Fingers must be kept out of the steering gears of a truck, where a pinion of 44 mm tip diameter meets a toothed ring of 204 mm, their axes 120 mm apart. This part hangs from the flat steel carrier above them: below the carrier's underside, the pinion's teeth reach from 4 to 26 mm, and a turning plate sweeps past at 28 mm. At the pinion that plate reaches 140 mm from the ring's axis with the wheel straight, but only 100 mm with it steered to 90 degrees. The carrier ends 164 mm from the ring's axis, the guard sees only knocks from a fitter's hands, and 200 are made a year.

Seen from the side, the openings are the two nips and the pinion's back, so one U-shaped plate covers all three. It is laser-cut from 25 mm S235 and welded round its outside to the carrier, so it can't be left off after service.

The U is 68 mm wide outside and 55 long. It is cut out to pass 3 mm from the tips of pinion and ring, too little for a finger. The back stands 154 mm from the ring's axis, which leaves 10 mm of carrier for the weld.

It is 25 mm high, which leaves 1 mm of the pinion's teeth showing below it, and passes 3 mm above the turning plate. Powder coating follows with the carrier.

The guard is this thick because fingers can also come from below: with the wheel steered to 90 degrees the turning plate no longer covers the pinion. A strip of 4 mm, bent to the same U, would leave a hole 12 mm across open beside each nip, enough for a fingertip. The solid U leaves about 4 mm there.

CAD program (build123d, mm):

```python
"""Pinion guard. The ring's axis is x = y = 0; z = 0 is the floor, 300 below the carrier's underside."""

from math import radians, sin, tan
from build123d import *

RING_M, RING_TEETH, STEER_TEETH = 2, 100, 20
STEER_X = RING_M * (RING_TEETH + STEER_TEETH) / 2
CASE_TOP = 252
TABLE_T = 20
RING_H = 24
RING_STEP = 4
TABLE_TOP = CASE_TOP + TABLE_T
CARRIER_LOW = TABLE_TOP + RING_H + RING_STEP
GUARD_T = 25
GUARD_GAP = 3  # to the tips of pinion and ring
GUARD_HALF = 34


def facing(edges, on):
    face = Face(Wire(edges))
    return on * (face if face.normal_at().Z > 0 else -face)


def outline(*corners, on=Plane.XY):
    """A face through corners (x, y). A third number rounds that corner; a negative one chamfers it."""
    points, edges, ends = [Vector(c[0], c[1]) for c in corners], [], []
    for k, (p, corner) in enumerate(zip(points, corners)):
        size = corner[2] if len(corner) > 2 else 0
        a, b = (points[k - 1] - p).normalized(), (points[(k + 1) % len(points)] - p).normalized()
        half = radians(a.get_angle(b)) / 2
        run = size / tan(half) if size > 0 else -size
        ends.append((p + a * run, p + b * run))
        if size > 0:
            edges.append(Edge.make_three_point_arc(ends[k][0], p + (a + b).normalized() * (size / sin(half) - size), ends[k][1]))
        elif size < 0:
            edges.append(Edge.make_line(*ends[k]))
    edges += [Edge.make_line(a[1], b[0]) for a, b in zip(ends, ends[1:] + ends[:1]) if (a[1] - b[0]).length > 1e-6]
    return facing(edges, on)


def level(z):
    return Plane.XY.offset(z)


with BuildPart() as guard:  # screens the steering pinion and both of its nips, from the side and from below
    front, back = STEER_X - GUARD_HALF, STEER_X + GUARD_HALF
    extrude(outline((front, -GUARD_HALF), (back, -GUARD_HALF, 8), (back, GUARD_HALF, 8), (front, GUARD_HALF), on=level(CARRIER_LOW - GUARD_T)), GUARD_T)
    for x, teeth in ((0, RING_TEETH), (STEER_X, STEER_TEETH)):  # room for the ring, then for the pinion
        with Locations((x, 0)):
            Cylinder(RING_M * (teeth + 2) / 2 + GUARD_GAP, 3 * CARRIER_LOW, mode=Mode.SUBTRACT)

result = guard.part
```
